The magnet track of a wafer stage's right-hand Y motor slides on its own guide, and this block joins it to a rod that carries the motor's thrust, up to 1350 N in either direction, to the stand. It sits against the rear end of the track's aluminium carrier, a flat face 85 mm wide that lies 27 to 62 mm above the granite. The steel track lies on top of the carrier, up to 98 mm above the granite, and ends flush with that face. The rod leaves square to that face, 80 mm above the granite and 70 mm inward from the carrier's outer side, and has 20 mm of M12 thread for the block. The granite sways by up to 5 mm under block and track, so nothing may touch the granite below or the fixed guide rail 120 mm inward from the same side; 12 are needed a year.

The rod sits higher than the carrier, so the block has to carry the thrust down to it. Two M8 screws, 40 mm apart, go into the carrier 44 mm above the granite, about the middle of its end face. When the rod pulls, the block tips about its lower edge at 27 mm, and the screws see on average 1350 N x 53 / 17 / 2 = 2.1 kN.

A thickness of 30 mm gives the screws 9 mm to sink their heads and 21 mm beneath them. Bending at the screws is small: 1350 N x 36 mm / ((112 - 2 x 15) x 30² / 6) = 4 MPa. Aluminium 6061 is therefore ample, milled in two set-ups and anodised.

The M12 thread goes right through, and a nut locks the rod in it. The lower edge is level with the carrier's, 27 mm clear of the granite. The block is 112 mm wide, which leaves 8 mm to the guide rail, and its top is at 145 mm.

The front face is cut back by 2 mm from 61 mm above the granite upward, so the block meets only the carrier. A face that is flat to the top would meet the end of the steel track as well, with no gap, and a track that stands only 0.1 mm proud would keep the block off its seat. The M12 thread is still 28 mm long there, and the rod fills 20 mm of it. When the rod pushes, the block tips about the edge at 61 mm, and the screws see on average 1350 N x 19 / 17 / 2 = 0.75 kN, less than when it pulls.

CAD program (OpenSCAD, mm):

```openscad
// Right reaction block.

$fn = 96;

YOKE_T = 8;
SPINE_T = 20;
TRACK_T = 2 * YOKE_T + SPINE_T;
Y_TRACK_H = 62;
STATOR_X = 820;
STATOR_BLOCK_H = 27;
REACTION_X = [748, 860];
REACTION_L = 30;
REACTION_H = 145;
REACTION_R = 6;
BRACKET_X = 790;
ROD_D = 12;
THRUST_H = Y_TRACK_H + TRACK_T / 2;

// M8 screws, with their heads sunk in the rear face
SCREW_CLEAR_D = 9;
SCREW_HEAD_D = 15;
SCREW_GRIP = 21;
SCREW_PITCH = 40;
SCREW_X = STATOR_X - 5;
SCREW_Z = 44;

// The front face is cut back from just below the carrier's top upward
RELIEF_Z = Y_TRACK_H - 1;
RELIEF_T = 2;

eps = 0.01;

function span(pair) = pair[1] - pair[0];

module block() {
    translate([REACTION_X[0], REACTION_L, STATOR_BLOCK_H])
        rotate([90, 0, 0])
            linear_extrude(REACTION_L)
                offset(r = REACTION_R) offset(delta = -REACTION_R)
                    square([span(REACTION_X), REACTION_H - STATOR_BLOCK_H]);
}

// Keeps the front face clear of the steel track's end.
module relief() {
    translate([REACTION_X[0] - eps, -eps, RELIEF_Z])
        cube([span(REACTION_X) + 2 * eps, RELIEF_T + eps, REACTION_H - RELIEF_Z + eps]);
}

// A hole along y, from y = start out through the rear face.
module bore(x, z, d, start = -eps) {
    translate([x, start, z])
        rotate([-90, 0, 0])
            cylinder(d = d, h = REACTION_L + eps - start);
}

// The origin is on the centre line of the track's guide, 40 mm inward from the
// carrier's outer side, at the block's foot and front face.
translate([-STATOR_X, 0, -STATOR_BLOCK_H])
    difference() {
        block();
        relief();
        for (side = [-1, 1]) {
            x = SCREW_X + side * SCREW_PITCH / 2;
            bore(x, SCREW_Z, SCREW_CLEAR_D);
            bore(x, SCREW_Z, SCREW_HEAD_D, SCREW_GRIP);
        }
        bore(BRACKET_X, THRUST_H, ROD_D);
    }
```
